- This pair of legs rocks a 130 g walking robot from side to side, to lift the feet of one side.
- Datum: the axis of a forward-pointing servo shaft, 66.7 mm above the floor, at the outer face of its horn.
- Horn: an arm 2.5 mm thick with two slots, 6.5 mm either side of the axis, open at the lower edge. Behind the arm stands a hub 7 mm across and 1.7 mm high.
- Feet: on the floor 53 mm to each side, about 3.5 mm ahead of the horn's face. Each is 9 mm long and takes 6 mm of straight 1.2 mm wire.
- On each side lies a battery cell, 10.3 mm across, its centre 13.8 mm out and 18 mm below the axis. A second cell lies 11.5 mm below it.
- Other legs sweep past about 22 mm above the floor. More than 34 mm out from the axis, they stay at least 9 mm ahead of the horn's face.
- Motion: 15° each way, and up to 8.6° more before the servo is trimmed.
- Load on one foot: 0.81 N, with 0.38 N of outward friction, as its side lifts, and up to 0.93 N at full rock, where the foot stands further in.
- 3,000 pairs a year; bench staff can't shape them by eye.

One wire forms both legs, so there is no joint between them to work loose. It is half-hard 304 stainless, bent by machine. Half-hard wire is strong enough for the load, yet still lets the apex be folded over the hub at assembly, which locks the wire in the horn.

A straight leg from slot to foot would cut about 1 mm into the cell even at rest. So the wire first runs 18 mm outward, only 14° below the arm, then 33 mm down at 56°, and finally to the foot at 71°. At full rock it clears the cell by 4.5 mm. The knees have 8 mm radii, the bends at the slots 1.8 mm, and the apex round the hub 4.1 mm.

Bending is worst as the side lifts, when the load acts 47 mm out from the slot and the friction 67 mm below it: (0.81 N × 47 mm + 0.38 N × 67 mm) / 0.17 mm³ = 370 MPa, against a proof stress of 750 MPa. The wire stays flat down to the last knee, and the shin leans just 5° forward.

The model, in FreeCAD:

```python
"""Middle legs, drawn as locked in their horn; the wire leaves the bender with its apex still standing straight back, to pass the hub.

The origin is on the shaft's axis, 15.4 mm behind the horn's outer face; x points to the robot's left, y up and z forward.
"""

import FreeCAD as App
import Part
from FreeCAD import Vector
from math import asin, cos, radians, sin, tan

MIDDLE_TURN = 0
BLOCK_Z = 32  # height above the floor of the underside of the block that carries the servo
SERVO_L = 22.8
SERVO_UP = 6.8
SERVO_AXIS = 6.1  # output from the nearer end
COLLAR_H = 4
SERVO_FAR = SERVO_L - SERVO_AXIS  # output from the farther end
HUB_D = 7
HUB_H = 4.2
SLOT_X = 6.5
SEAT_T = 2.5
HUB_LOW = SERVO_UP + COLLAR_H + 0.4
HORN_TOP = HUB_LOW + HUB_H
BLOCK_L = 23
BLOCK_H = 18
TOWER_FRONT = 16
WIRE_D = 1.2
LOCK_R, KNEE_R = 1.5 * WIRE_D, 8
LOCK_BITE = 0.02  # by how much the wire pinches each face of the arm, the slots' floors and the hub
APEX_R = (HUB_D + WIRE_D) / 2 - LOCK_BITE
MIDDLE_LEG = [(18, -14, 0), (33, -56, 0), (None, -71, 5)]
FOOT_STEM = 3.4
FOOT_H = 9
FOOT_TIP_R = 0.8
FOOT_GRIP = 6


def on_block(x, y):
    """A point of the block's outline, in the robot's middle plane."""
    return Vector(0, BLOCK_L / 2 - x, BLOCK_Z + y)


MIDDLE_SERVO = App.Placement(on_block(TOWER_FRONT, BLOCK_H + SERVO_FAR), App.Rotation(Vector(1, 0, 0), 90))
MIDDLE = App.Placement(MIDDLE_SERVO.Base, App.Rotation(Vector(0, 1, 0), MIDDLE_TURN) * MIDDLE_SERVO.Rotation)


def leg_way(heading, lift):
    return Vector(cos(radians(heading)) * cos(radians(lift)), sin(radians(heading)) * cos(radians(lift)), sin(radians(lift)))


def leg_line(stretches, horn):
    """One leg's knees from the horn outward, the top of its foot and the shin's way; the foot just touches the floor."""
    points = [Vector(SLOT_X, 0, HORN_TOP + WIRE_D / 2 - LOCK_BITE)]
    for length, heading, lift in stretches[:-1]:
        points.append(points[-1] + leg_way(heading, lift) * length)
    way = leg_way(*stretches[-1][1:])
    knee = horn.multVec(points[-1])
    fall = knee.z - horn.multVec(points[-1] + way).z
    sole = (FOOT_H - FOOT_TIP_R) * fall + (FOOT_STEM / 2 - FOOT_TIP_R) * (1 - fall ** 2) ** 0.5 + FOOT_TIP_R
    return points, points[-1] + way * ((knee.z - sole) / fall), way


def whole_wire(stretches, horn, root, apex_way):
    """Corners and bend radii: up one leg, through its slot to the height root, out along apex_way round the apex, and down the other leg."""
    points, foot, way = leg_line(stretches, horn)
    half = [(foot + way * FOOT_GRIP, 0), *((p, KNEE_R) for p in points[:0:-1]), (points[0], LOCK_R), (Vector(SLOT_X, 0, root), LOCK_R)]
    apex = Vector(0, 0, root) + Vector(*apex_way) * (SLOT_X * tan(asin(APEX_R / SLOT_X)))
    return [*half, (apex, APEX_R), *((Vector(-p.x, p.y, p.z), r) for p, r in half[::-1])]


def wire_corners(stretches, horn):
    """As locked: the apex lies on the arm's back and hugs the hub."""
    return whole_wire(stretches, horn, HORN_TOP - SEAT_T - WIRE_D / 2 + LOCK_BITE, (0, 1, 0))


corners = wire_corners(MIDDLE_LEG, MIDDLE)
diameter = WIRE_D

path = []
here = corners[0][0]
for (before, _), (corner, radius), (after, _) in zip(corners, corners[1:], corners[2:]):
    come, go = (corner - before).normalize(), (after - corner).normalize()
    half_turn = come.getAngle(go) / 2
    setback = radius * tan(half_turn)
    start = corner - come * setback
    middle = corner + (go - come).normalize() * (radius / cos(half_turn) - radius)
    path.append(Part.LineSegment(here, start).toShape())
    here = corner + go * setback
    path.append(Part.Arc(start, middle, here).toShape())
path.append(Part.LineSegment(here, corners[-1][0]).toShape())

profile = Part.Wire([Part.makeCircle(diameter / 2, corners[0][0], corners[1][0] - corners[0][0])])
wire = Part.Wire(path).makePipeShell([profile], True, False)

result = wire
Part.show(result)
```
